Pressed with up to 15 N, this button drives a camera's release slide down by 3.2 mm and must then stop on the plate below, from which all heights count. The slide is 1.9 mm thick; its stem is 3 mm wide up to 8.4 mm, and above that a tang 1.94 mm wide rises to 11.8 mm. A return spring, 4.8 mm outside, stands round the stem and pushes the button up from below at 8.4 mm. The button passes a 6.55 mm hole in a cover whose top is at 9.2 mm, and a finger must still feel it above the cover when it is fully down. It has to come off for repair. 20,000 a year.

Spring, stem and tang are all on one axis, so the button is a turned sleeve with a stepped bore. The lower bore is 5.1 mm and takes the spring; the upper one, 2.8 mm, takes the tang, whose diagonal is 2.72 mm. The step between them, at 8.4 mm, is the seat for both the spring and the stem's shoulders.

Outside it is 6.4 mm, which runs in the cover's hole with 0.15 mm of play and leaves a 0.65 mm wall round the spring. The lower rim sits at 3.2 mm, so the plate itself ends the stroke. The top is at 13.5 mm and still stands 1.1 mm above the cover when pressed.

An M1.6 thread through one side, at 10.8 mm, takes a set screw onto the tang. The wall there is 1.8 mm, five threads. Brass C360 turns and taps cleanly at this size, and chrome takes the wear of the finger.

CAD program (FreeCAD, mm):

```python
"""Release button."""

import FreeCAD as App
import Part
from FreeCAD import Vector

BUTTON_D = 6.4
BUTTON_TOP = 13.5
STROKE = 3.2
BUTTON_SCREW = 10.8
BUTTON_SECTION = [(5.1, STROKE), (BUTTON_D, STROKE), (BUTTON_D, BUTTON_TOP - 0.3), (BUTTON_D - 0.6, BUTTON_TOP), (0, BUTTON_TOP), (0, 12), (2.8, 12), (2.8, 8.4), (5.1, 8.4)]

points = [Vector(d / 2, 0, z) for d, z in BUTTON_SECTION]
section = Part.Face(Part.makePolygon(points + points[:1]))
button = section.revolve(Vector(0, 0, 0), Vector(0, 0, 1), 360)
screw_hole = Part.makeCylinder(0.8, BUTTON_D, Vector(0, 0, BUTTON_SCREW), Vector(0, 1, 0))

result = button.cut(screw_hole)
Part.show(result)
```
